Swings a robot's arm forward and back, and lets the arm's leads pass through. Datum: on its axis, at the inner end of the bearing housing; z runs outward to the arm.

- Bearings 25 × 37 × 7 mm at z = 0 to 7 and 32 to 39; inner rings 28.8 mm outside. They must run without play.
- Gear at z = −14 to 0: 22 mm bore, 6 mm keyway. It gives 24.5 N m at stall, and must come off inward.
- Arm's yoke: face at z = 52, 17.1 mm recess 2.5 mm deep, four M4 screws at (±8.5, ±8.5).
- A cap with a 32.2 mm bore at z = 41 to 52, held by one radial M3 screw at z = 46.
- Plugs need a 13 mm passage.
- The arm bends the shaft with 6 N m at the outer bearing.
- Room inward to z = −35. Make 200 a year.

The key decides the material. At stall it carries 24.5 / 0.011 = 2,227 N on a flank about 6 × 2.1 mm, or 177 MPa, so I turn the shaft from C45 steel. Bending is slight: 6 N m on a 25 mm journal with a 13 mm bore gives about 4 MPa.

Diameters fall from the arm inward, so that bearings, gear and nut go on from one end: a 32 mm flange, a 28 mm shoulder, the 25 mm journal, the gear's seat and an M20 × 1.5 thread. The shoulder touches only the outer bearing's inner ring. A nut on the thread pushes the gear against the other inner ring, and so takes the play out of both bearings. If the journal began at z = 0, flush with that ring's face, the gear would stop against the journal's step and the play would stay. So the gear's seat runs on to z = 0.5, which sets the step 0.5 mm inside the ring. The nut is tightened just until the play is gone, and held with threadlocker.

The 13 mm bore runs right through. It leaves 2 mm under the keyseat, which is why the key is a low one, sunk only 2.5 mm. The flange is 11 mm thick for four blind M4 threads. A 17 mm pilot, 2 mm high, centres the yoke.

The part in build123d (millimetres):

```python
"""Shoulder shaft."""

from collections import namedtuple
from build123d import *

K5 = 0.01
PITCHES = {2: 0.4, 2.5: 0.45, 3: 0.5, 4: 0.7, 5: 0.8, 6: 1}
GEAR_X = 124
FRAME_HALF = 138
BEARING_SPAN, SHAFT_END, SHAFT_BORE = 39, 190, 13  # the shoulder's two bearings; where its shaft ends; its bore passes a servo's plug
GEAR_SEAT, NUT_D, YOKE_PILOT = 22, 20, 17
YOKE_SCREW = 8.5
X = Vector(1, 0, 0)
Z = Vector(0, 0, 1)
CUT = Mode.SUBTRACT
Drill = namedtuple("Drill", "at way d depth kind", defaults=["through"])  # kind: through, fit (drilled to size), flat, blind, ream, tap, blind tap, sunk


def corners(x, y):
    return [(a * x, b * y) for a in (-1, 1) for b in (-1, 1)]


def rod(at, way, d, length):
    return Solid.make_cylinder(d / 2, length, Plane(at, z_dir=way))


def drill(holes):
    """Cuts holes into the part that is being built. A blind thread is drilled two and a half pitches deeper."""
    tools = []
    for at, way, d, depth, kind in holes:
        at, way = Vector(at), Vector(way)
        tools.append(rod(at, way, d, depth))
        if kind == "blind tap":
            d, depth = d - PITCHES[d], depth + 2.5 * PITCHES[d]
            tools.append(rod(at, way, d, depth))
        if kind.startswith("blind"):
            tools.append(Solid.make_cone(d / 2, 0, 0.3 * d, Plane(at + way * depth, z_dir=way)))
        if kind == "sunk":
            tools.append(Solid.make_cone(d, d / 2, d / 2, Plane(at, z_dir=way)))
    add(tools, mode=CUT)


def down(points, top, d, depth, kind="through"):
    """Holes that go down from the height top."""
    return [Drill((x, y, top), -Z, d, depth, kind) for x, y in points]


def stepped(rows, lead=0.4, inside=False):
    """The line (radius, z) of a shaft or bore from rows (diameter, from, to), with a lead-in at each corner that stands out."""
    line, way = [], -1 if inside else 1
    for k, (d, a, b) in enumerate(rows):
        free = [not 0 <= n < len(rows) or way * (d - rows[n][0]) > 2 * lead for n in (k - 1, k + 1)]
        line += [(d / 2 - way * lead, a), (d / 2, a + lead)] if free[0] else [(d / 2, a)]
        line += [(d / 2, b - lead), (d / 2 - way * lead, b)] if free[1] else [(d / 2, b)]
    return line


def spin(outer, inner=None, mode=Mode.ADD):
    """Revolves an outer line, and a bore's if there is one, about z into the part that is being built."""
    with BuildSketch(Plane.XZ) as half:
        Polygon(*outer, *(inner or [(0, outer[0][1]), (0, outer[-1][1])])[::-1], align=None)
    revolve(half.sketch, Axis.Z, mode=mode)


def groove(d, z, wide):
    """Cuts a groove down to that diameter, from z upward, into the shaft that is being built."""
    with BuildSketch(Plane.XY.offset(z)) as ring:
        Circle(d)
        Circle(d / 2, mode=CUT)
    extrude(ring.sketch, wide, mode=CUT)


GEAR_HUB, COLLAR_END, KEY = FRAME_HALF - GEAR_X, SHAFT_END - FRAME_HALF, (6, 12, GEAR_SEAT / 2 - 2.5)  # key to DIN 6885-3: width, length, and its seat from the axis
JOURNAL_STEP = 0.5  # it stands back inside the inner bearing's ring, so that the gear presses on the ring and not on the journal
SHOULDER_SHAFT_LINES = (stepped([(NUT_D, -GEAR_HUB - 12, -GEAR_HUB + 0.5), (GEAR_SEAT - 0.05, -GEAR_HUB + 0.5, JOURNAL_STEP), (25 + K5, JOURNAL_STEP, BEARING_SPAN), (28, BEARING_SPAN, BEARING_SPAN + 2),
                                 (32, BEARING_SPAN + 2, COLLAR_END), (YOKE_PILOT, COLLAR_END, COLLAR_END + 2)]),
                        stepped([(SHAFT_BORE, -GEAR_HUB - 12, COLLAR_END + 2)], 0.8, True))
NUT_RELIEF = (NUT_D - 2.3, -GEAR_HUB - 2.5, 3)  # DIN 76
CAP_SCREW = BEARING_SPAN + 7
SHOULDER_SHAFT_HOLES = down(corners(YOKE_SCREW, YOKE_SCREW), COLLAR_END, 4, 7, "blind tap") + [Drill((-16, 0, CAP_SCREW), X, 3, 6, "blind tap")]

with BuildPart() as shaft:
    spin(*SHOULDER_SHAFT_LINES)
    groove(*NUT_RELIEF)
    with BuildSketch(Plane((KEY[2], 0, -GEAR_HUB / 2), x_dir=Z, z_dir=X)):
        SlotOverall(KEY[1], KEY[0])
    extrude(amount=5, mode=CUT)
    drill(SHOULDER_SHAFT_HOLES)

result = shaft.part
```
